When a drone's arm folds through 128° about an upright 12 mm pin, a 12 mm spray hose and several leads bend with it, and something must keep them from kinking: the hose wants a bend radius of three diameters. Measured from the pin's axis at mid-height, the bracket's web has its face 30 mm inboard, with an M4 thread 25.5 mm along it from the pin, on the side toward the middle of the aircraft. Hose and leads come through a 32 mm hole in that web, at mid-height and centred 1 mm past the pin on the other side. Two M6 screw heads, 10 mm across, stand on the web 22 mm from the pin on the thread's side, 15 mm above and below mid-height. Spread, the arm points outboard and 38° away from the middle of the aircraft; folded, it lies along the web, toward the middle. The arm's two cheeks swing past above and below, 42 mm apart. Spray liquid and dust get in. The yearly number is 2,000.

Three diameters of a 12 mm hose is 36 mm to its centreline, so the surface that it lies on needs a radius of about 30. I make a curved shell of 30.5 mm radius over 108°, its centre set off from the pin by 8 mm toward the bracket and 20 mm toward the middle of the aircraft. It is 38 mm high, which leaves 2 mm to each cheek.

A level web at mid-height ties the shell to a 3 mm foot with one screw. The hinge pin passes through the web in a 12.3 mm hole, so one screw is enough to stop the guide turning.

Acetal lets hose and leads slide and doesn't mind the spray. The mould parts through the web; the shell thins from there to both edges, so the halves draw off without slides. Walls are 2.5 mm. Only the screw hole is drilled afterwards.

The part in CadQuery (millimetres):

```python
"""Cable guide."""

import math
import cadquery as cq

FORK_BACK = -40
FORK_WEB = 10
GUIDE_AT, GUIDE_R, GUIDE_ARC, GUIDE_H, GUIDE_T, GUIDE_BOLT = (-8, -20), 30.5, 108, 38, 2.5, -25.5  # the hose folds round it at three diameters
PIN_D = 12


def sin(a):
    return math.sin(math.radians(a))


def cos(a):
    return math.cos(math.radians(a))


def tan(a):
    return math.tan(math.radians(a))


FORK_ROOT = FORK_BACK + FORK_WEB
GUIDE_FOOT = 3


def guide_moulding():
    """A curved shell round the hinge pin, on a web and a foot; hose and leads lie on it when the arm is folded."""
    lean, half, inner = GUIDE_H / 2 * tan(0.6), GUIDE_H / 2, GUIDE_R - GUIDE_T
    centre = (*GUIDE_AT, 0)
    shell = [(GUIDE_R, 0), (GUIDE_R - lean, half), (inner + lean, half), (inner, 0), (inner + lean, -half), (GUIDE_R - lean, -half)]
    tip = (GUIDE_AT[0] + inner * cos(GUIDE_ARC - 3), GUIDE_AT[1] + inner * sin(GUIDE_ARC - 3))
    brace = [(FORK_ROOT + 1.5, GUIDE_AT[1]), GUIDE_AT, tip, (FORK_ROOT + GUIDE_FOOT + 1, -14), (FORK_ROOT + 1.5, -17.6)]

    part = cq.Workplane("XZ", origin=centre).polyline(shell).close().revolve(GUIDE_ARC, (0, 0), (0, 1))
    web = (
        cq.Workplane("XZ", origin=centre)
        .moveTo((inner + 1) / 2, 0)
        .rect(inner + 1, GUIDE_T)
        .revolve(GUIDE_ARC, (0, 0), (0, 1))
    )
    web = web.union(cq.Workplane("XY").polyline(brace).close().extrude(GUIDE_T / 2, both=True))
    foot = (
        cq.Workplane("XY", origin=(FORK_ROOT + GUIDE_FOOT / 2, -24, 0))
        .placeSketch(cq.Sketch().rect(GUIDE_FOOT, 14).vertices().fillet(0.6))
        .extrude(7, both=True, taper=0.6)
    )
    part = part.union(web).union(foot)
    part = part.cut(cq.Workplane("XY").circle((PIN_D + 0.3) / 2).extrude(GUIDE_T, both=True))

    # draft on the shell's ends
    top = half + 1
    wedge = (
        cq.Workplane("YZ", origin=(inner - 0.5, 0, 0))
        .polyline([(0, 0), (top * tan(1), top), (-3, top), (-3, -top), (top * tan(1), -top)])
        .close()
        .extrude(GUIDE_T + 1.5)
    )
    far_wedge = wedge.mirror("XZ").rotate((0, 0, 0), (0, 0, 1), GUIDE_ARC)
    return part.cut(wedge.translate(centre)).cut(far_wedge.translate(centre))


guide_hole = (
    cq.Workplane("YZ", origin=(FORK_ROOT, GUIDE_BOLT, 0))
    .circle(4.5 / 2)
    .extrude(GUIDE_FOOT + 0.5, both=True)
)

result = guide_moulding().cut(guide_hole)
```
